A depth camera sits in a hollow plastic pod on the front of an outdoor robot. Rain can come in round the pod's rim. Conducting carbon dust can come from behind, through the camera's cable hole. The camera itself isn't sealed, so one part must stop both.

Datum: centre of the flat seat.
- Pod: 160 x 44 mm with round ends, rim 3 mm wide. The recess round it is 161 x 45 mm.
- Two 10 mm bosses on the pod, 69 mm to each side, stop it 1.3 mm off the seat. One M4 screw passes through each, into an insert in the printed nylon. Each boss stands on a post 12 mm wide, whose foot is level with the rim.
- Two 12 mm camera bosses rise from the seat, 22.5 mm to each side.
- The camera's 10 mm plug passes through a 16 mm hole at the centre.

Make ten a year; the pod must come off for service.

Two M4 screws in nylon can't squeeze solid rubber over this rim, so the gasket is soft closed-cell foam. It is 2 mm thick, and the pod's bosses stop at 1.3 mm, which squeezes it by a third however hard the screws are turned.

A ring under the rim would keep rain out but leave the 3 mm gap round the plug open to dust. So the piece covers the whole seat, 160 x 44 mm. Its centre hole is 9 mm for the 10 mm plug, and the holes for the 12 mm camera bosses are 11 mm. The foam stretches over all three and grips them, so dust that creeps along the seat can't come up beside a boss.

The holes for the pod's own bosses are 10.4 mm, slightly loose, so those bosses meet the seat with no foam trapped beneath. The post's foot squeezes the foam round each boss as the rim does, on a ring at least 0.8 mm wide, so dust can't come up there either. It is a flat piece, cut from sheet.

CAD program (FreeCAD, mm):

```python
"""Pod gasket. It seals the pod's rim, and grips the camera's bosses and plug to keep carbon dust out from behind."""

import FreeCAD as App
import Part
from FreeCAD import Vector

SIDES = (-1, 1)  # to each side of the centre, along x
POD_W = 160
POD_H = 44
POD_GASKET_T = 2
POD_STOP_D = 10
POD_SCREW_Y = 69
CAMERA_SCREW_Y = 22.5
CAMERA_BOSS_D, CAMERA_PLUG_D, GASKET_GRIP = 12, 10, 1  # the gasket's holes are this much smaller than the camera's bosses and plug


def slot(w, h):
    """A slot's face in the XY plane, centred, with these overall sizes."""
    r = h / 2
    x = w / 2 - r
    return Part.Face(Part.Wire([
        Part.LineSegment(Vector(-x, -r, 0), Vector(x, -r, 0)).toShape(),
        Part.Arc(Vector(x, -r, 0), Vector(x + r, 0, 0), Vector(x, r, 0)).toShape(),
        Part.LineSegment(Vector(x, r, 0), Vector(-x, r, 0)).toShape(),
        Part.Arc(Vector(-x, r, 0), Vector(-x - r, 0, 0), Vector(-x, -r, 0)).toShape(),
    ]))


def holes(shape, d, places):
    """Holes at the places, right through the piece."""
    for x, y in places:
        shape = shape.cut(Part.makeCylinder(d / 2, POD_GASKET_T + 2, Vector(x, y, -1)))
    return shape


gasket = slot(POD_W, POD_H).extrude(Vector(0, 0, POD_GASKET_T))
gasket = holes(gasket, POD_STOP_D + 0.4, [(s * POD_SCREW_Y, 0) for s in SIDES])
gasket = holes(gasket, CAMERA_BOSS_D - GASKET_GRIP, [(s * CAMERA_SCREW_Y, 0) for s in SIDES])
gasket = holes(gasket, CAMERA_PLUG_D - GASKET_GRIP, [(0, 0)])

result = gasket
Part.show(result)
```
